- Job: keep the output bearing of a robot's forearm joint in its housing.
- Datum: rear seat of the cap on that housing, z = 3, with z falling toward the output.
- Housing: 58 outside, 41 bore, M3 threads on a 49.5 circle, six from 30°.
- Link neck round the housing: 58 bore, 72 outside, its end also at z = 3.
- Bearing: outer ring 33.4 to 41 dia, face at z = 1.5, but shimmed from behind to stand 0.02 to 0.04 mm proud of that until the cap clamps it; the inner ring turns, 32.6 outside.
- Output: a 29 mm boss turns through the middle; a 72 mm collar turns with its face at z = -0.5 and must not touch.
- About 5 N m of tilting moment on the bearing.
- A sleeve covers the joint at 72.5 bore.
- 1,500 a year.

There are 3.5 mm between the housing and the turning collar. I use 3 for the cap and leave 0.5 mm as running gap, so no screw head may stand proud. The six M3 screws are countersunk, with heads slightly below the face.

It is a ring turned from 6061, then drilled. A 41.1 mm recess, 1.5 mm deep, goes over the end of the bearing, and the 1.5 mm lip left in front presses on the outer ring, which its shim holds 0.02 to 0.04 mm proud. The lip's bore is 36 mm: it covers 2.5 mm of the outer ring all round and clears both the inner ring and the boss.

The tilting moment makes about 5 / 0.033 = 150 N across the bearing, little for six M3 screws. The outside is 72 mm, level with the link's neck, so the cap also covers the seam between housing and link.

The model, in CadQuery:

```python
"""Small bearing cap."""

import cadquery as cq

BAND_T = 1
EDGE = 0.3
CLEAR = 3.4
SINK = 7.2
CAP_T = 3
CAP_LIP = 1.5

skin = 74
spigot = 58
roller_d = 41
cap_bore = 36
neck = skin - 2 * BAND_T


def proud(edge):
    """Every round edge but the inner corner of the roller seat."""
    return abs(edge.Center().z - CAP_LIP) > 0.01 or edge.radius() < cap_bore / 2 + 0.01


result = (
    cq.Workplane("XY")
    .circle(neck / 2)
    .extrude(CAP_T)
    .faces(">Z")
    .workplane()
    .cboreHole(cap_bore, roller_d + 0.1, CAP_T - CAP_LIP)
    .edges("%CIRCLE")
    .filter(proud)
    .chamfer(EDGE)
    # cap screws, sunk into the underside
    .faces("<Z")
    .workplane(origin=(0, 0, 0))
    .polarArray((roller_d + spigot) / 4, 30, 360, 6)
    .cskHole(CLEAR, SINK, 90)
)
```
